Technicians reach plugs and screws inside a robot's upper arm through a window in its rear wall. This part closes it. Datum: elbow centre, z up the arm, y to the rear.

- The arm is a cone, 93 mm across at z = 43 and 97 at z = 151.
- Round the window, 22 × 28 mm, is a flat seat at y = 43.8. It is 30 mm wide with round ends centred at z = 103 and z = 128.
- Two M3 threads, 4.8 deep, in that seat at x = 0, z = 94.5 and 136.5.
- It must lie flush with the arm, with nothing that catches, and survive knocks in rental use.
- It is opened with one hand tool, and spares are ordered singly.
- It carries no load. Dry rooms. 200 a year.

A flat back and a conical front make this a solid shape, not a sheet. At 200 a year, with single spares, it is printed in PA12 powder without a mould, then painted.

The outline is 29.5 × 54.5 mm, 0.25 mm inside the seat all round. The front continues the arm's cone, so the door is 4 mm thick along its middle and about 1.7 mm at its long edges.

Two M3 × 8 countersunk screws hold it. Their heads lie at y = 47.3, below the skin, with a short counterbore where the cone stands higher. The screws end at y = 39.3 and so use 4.5 mm of the 4.8 mm thread. Under each head cone about 1.8 mm of nylon remains to clamp.

CAD program (FreeCAD, mm):

```python
"""Upper arm door."""

import FreeCAD as App
import Part
from FreeCAD import Vector

UPPER_ARM = 285
J3_SEAM, J3_GAP = 133, 0.8
CLEAR = {2: 2.4, 2.5: 2.9, 3: 3.4, 4: 4.5, 5: 5.5}  # ISO 273 medium
SUNK_HEAD = {2: 4.4, 3: 6.72, 4: 8.96}  # the heads' cones: ISO 7046 M2, ISO 10642 M3 and M4
UPPER_D, UPPER_END_D, UPPER_END = 97, 93, 44
UPPER_TOP = UPPER_ARM - J3_SEAM - J3_GAP
DOOR_W = 30
DOOR_Z = (103, 128)
DOOR_Y = 43.8
DOOR_PITCH = 42
DOOR_HEAD_Y = 47.3


def stadium(width, z0, z1, y):
    """An upright slot's face, square to the y axis."""
    r = width / 2
    return Part.Face(Part.Wire([
        Part.LineSegment(Vector(r, y, z0), Vector(r, y, z1)).toShape(),
        Part.Arc(Vector(r, y, z1), Vector(0, y, z1 + r), Vector(-r, y, z1)).toShape(),
        Part.LineSegment(Vector(-r, y, z1), Vector(-r, y, z0)).toShape(),
        Part.Arc(Vector(-r, y, z0), Vector(0, y, z0 - r), Vector(r, y, z0)).toShape(),
    ]))


def countersunk(depth, m=3):
    """A cutter along y for an ISO 10642 screw, with room over its head."""
    r, head_r = CLEAR[m] / 2, SUNK_HEAD[m] / 2 + 0.5
    top = DOOR_HEAD_Y + 0.5
    section = Part.Face(Part.makePolygon([
        Vector(0, DOOR_HEAD_Y - depth, 0),
        Vector(r, DOOR_HEAD_Y - depth, 0),
        Vector(r, top - (head_r - r), 0),
        Vector(head_r, top, 0),
        Vector(head_r, 60, 0),
        Vector(0, 60, 0),
        Vector(0, DOOR_HEAD_Y - depth, 0),
    ]))
    return section.revolve(Vector(0, 0, 0), Vector(0, 1, 0), 360)


def upper_outside():
    z0 = UPPER_END - 1
    return Part.makeCone(UPPER_END_D / 2, UPPER_D / 2, UPPER_TOP - z0, Vector(0, 0, z0))


DOOR_HOLES = [sum(DOOR_Z) / 2 + k * DOOR_PITCH / 2 for k in (-1, 1)]


def make_door():
    door = stadium(DOOR_W - 0.5, *DOOR_Z, DOOR_Y).extrude(Vector(0, 60 - DOOR_Y, 0))
    door = door.common(upper_outside())
    for z in DOOR_HOLES:
        door = door.cut(countersunk(4).translated(Vector(0, 0, z)))
    return door


result = make_door()
Part.show(result)
```
